Please design the ring that keeps cutting fluid out of a milling spindle's front bearings with air at 1.5 bar. It also passes the front cover's clamping force to the bearing.

Distances run rearward from the nose's front face.
- Shaft: 83 mm across up to 40 mm, then 76 mm up to the bearing at 44 mm. It turns at 12,000 rpm. Behind the bearing seat nothing on it is wider than 65 mm when the ring is fitted.
- Cover: bore 100 mm from 20 to 32 mm, then 106 mm up to 41 mm. The step at 32 mm presses the ring rearward. Air arrives through one 3.3 mm hole at 26 mm. Vents and a drain leave the cover at 37 mm.
- Housing: bore 100.003 mm from 41 mm.
- Bearing: only its outer ring may be touched, between 92 and 97.8 mm diameter, and it must be nipped by 0.02 mm.

Cutting fluid and chips strike the front. We build 400 a year.

At 83 mm and 12,000 rpm the nose runs at 52 m/s, too fast for a rubber lip, so nothing touches it. The ring is turned from C45 and nickel-plated against the cutting fluid.

Air fills a groove round the outside and passes four 2 mm holes into a groove round the nose. The holes total 12.6 mm² against 79 mm² of gap, so they share the air round the ring. The gap at the nose is 0.3 mm. The one before the bearing is 0.15 mm, so the way out is the easier one. Between them a catch groove collects what gets past, and eight 3 mm holes lead it to the cover's vents and drain.

The inner web has a 76.3 mm bore and cannot pass the nose, so the ring goes on from the tail. A collar of 105.6 mm takes the cover's push. From its front face to the rear end is 12.02 mm, which gives the 0.02 mm nip. The rear face is recessed to 92 mm and clears the turning inner ring.

CAD program (CadQuery, mm):

```python
"""Air ring. Its front face is on z = 0, 20 mm behind the nose's front face, and z runs rearward."""

import cadquery as cq

RUN = 0.05
LABYRINTH = 0.6
EDGE = 0.5
SEAL_W = 4.15
EIGHT = range(0, 360, 45)
FRONT_OD = 100
FRONT_Z = 44
FRONT_ABUTMENT = 76
NOSE_D = 83
NOSE_L = 40
NUT_ROOM_D = 92
COVER_Z = 20
DRAIN_D = 3
DRAIN_AT = 17
INNER_GAP = 0.3
AIR_AT = 6
AIR_JET_D = 2
AIR_JET_ANGLES = range(0, 360, 90)
NIP = 0.02  # the cover clamps the outer rings by this; its rear face is ground to fit the bearings' widths
AIR_RING_D, AIR_RING_L = FRONT_OD, FRONT_Z - COVER_Z + NIP
COLLAR_D, COLLAR_AT, COLLAR_W = 106, 12, 3
AIR_GROOVE_D, CURTAIN_D, CATCH_D = 96, 87, 89

RIM_R = (AIR_RING_D - RUN) / 2
COLLAR_R = (COLLAR_D - 0.4) / 2
BORE_R = (NOSE_D + LABYRINTH) / 2
LIP_R = (FRONT_ABUTMENT + INNER_GAP) / 2
LIP_Z = NOSE_L - COVER_Z + 0.6

# Half the section, with its chamfers
AIR_RING = [
    (BORE_R + EDGE, 0),
    (RIM_R - EDGE, 0),
    (RIM_R, EDGE),
    (RIM_R, COLLAR_AT),
    (COLLAR_R - EDGE, COLLAR_AT),
    (COLLAR_R, COLLAR_AT + EDGE),
    (COLLAR_R, COLLAR_AT + COLLAR_W - EDGE),
    (COLLAR_R - EDGE, COLLAR_AT + COLLAR_W),
    (RIM_R, COLLAR_AT + COLLAR_W),
    (RIM_R, AIR_RING_L - EDGE),
    (RIM_R - EDGE, AIR_RING_L),
    (NUT_ROOM_D / 2, AIR_RING_L),
    (NUT_ROOM_D / 2, AIR_RING_L - 1),
    (LIP_R, AIR_RING_L - 1),
    (LIP_R, LIP_Z),
    (BORE_R, LIP_Z),
    (BORE_R, EDGE),
]


def groove(face_d, floor_d, width, middle):
    return (
        cq.Workplane("XY", origin=(0, 0, middle - width / 2))
        .circle(max(face_d, floor_d) / 2)
        .circle(min(face_d, floor_d) / 2)
        .extrude(width)
    )


def radial_hole(diameter, z, angle):
    """A drill through the wall of the ring, from the nose to the rim."""
    return (
        cq.Workplane("YZ", origin=(NOSE_D / 2, 0, z))
        .circle(diameter / 2)
        .extrude((AIR_RING_D - NOSE_D) / 2)
        .rotate((0, 0, 0), (0, 0, 1), angle)
    )


ring = (
    cq.Workplane("XZ")
    .polyline(AIR_RING)
    .close()
    .revolve(360, (0, 0, 0), (0, 1, 0))
    .cut(groove(AIR_RING_D, AIR_GROOVE_D, SEAL_W, AIR_AT))  # air chamber, curtain and catch groove
    .cut(groove(NOSE_D, CURTAIN_D, SEAL_W, AIR_AT))
    .cut(groove(NOSE_D, CATCH_D, SEAL_W, DRAIN_AT))
)
for angle in AIR_JET_ANGLES:
    ring = ring.cut(radial_hole(AIR_JET_D, AIR_AT, angle))
for angle in EIGHT:
    ring = ring.cut(radial_hole(DRAIN_D, DRAIN_AT, angle))

result = ring
```
